Background: a robot's track carriage is a steel plate 30 mm thick and 880 mm wide, carried at its four corners. The arm tilts with about 12 kN m and bends the plate across the track. Its front and rear edges need stiffening from below.

- Join to the plate's underside, flush with the edge; the plate is S355 and can be welded. At the front a tongue of the plate, 540 mm wide, runs on past that edge.
- Make the strip of plate that it backs at least ten times as stiff as it is bare.
- Guide blocks at the corners leave 710 mm between them.
- At the rear two M20 threads go right through the plate, 540 mm apart, with their centres 48 mm in from the edge.
- When the carriage hits its end stops, fixed blocks pass 50 mm below the plate's underside.
- Two per carriage, 80 a year.

Depth does the work here. A bar 45 mm deep under the 30 mm plate makes the edge strip 75 mm deep, and (75/30)³ is 15.6 times as stiff. It still passes 5 mm above the end-stop blocks.

So the piece is a length of S355 flat bar, 40 × 45 mm, sawn and welded on; S355 matches the plate and welds without trouble. At 500 mm long it stays 105 mm clear of the guide block at each end. The M20 threads at the rear set that length: a bar of 560 mm would cover 2 mm of each, and its weld would run into them. At 500 mm the bar ends 10 mm short of the threads, which leaves room for the weld.

The bar has no holes or threads, as nothing on the carriage screws into it.

CAD program (build123d, mm):

```python
"""Carriage lip."""

from build123d import *

CORNER = (Align.MIN, Align.MIN, Align.MIN)


def block(x0, x1, y0, y1, z0, z1, mode=Mode.ADD):
    with Locations((x0, y0, z0)):
        Box(x1 - x0, y1 - y0, z1 - z0, align=CORNER, mode=mode)


LIP_L, LIP_W, LIP_H = 500, 40, 45  # it ends 10 short of the plate's M20 threads

with BuildPart() as lip:
    block(-LIP_L / 2, LIP_L / 2, 0, LIP_W, -LIP_H, 0)

result = lip.part
```
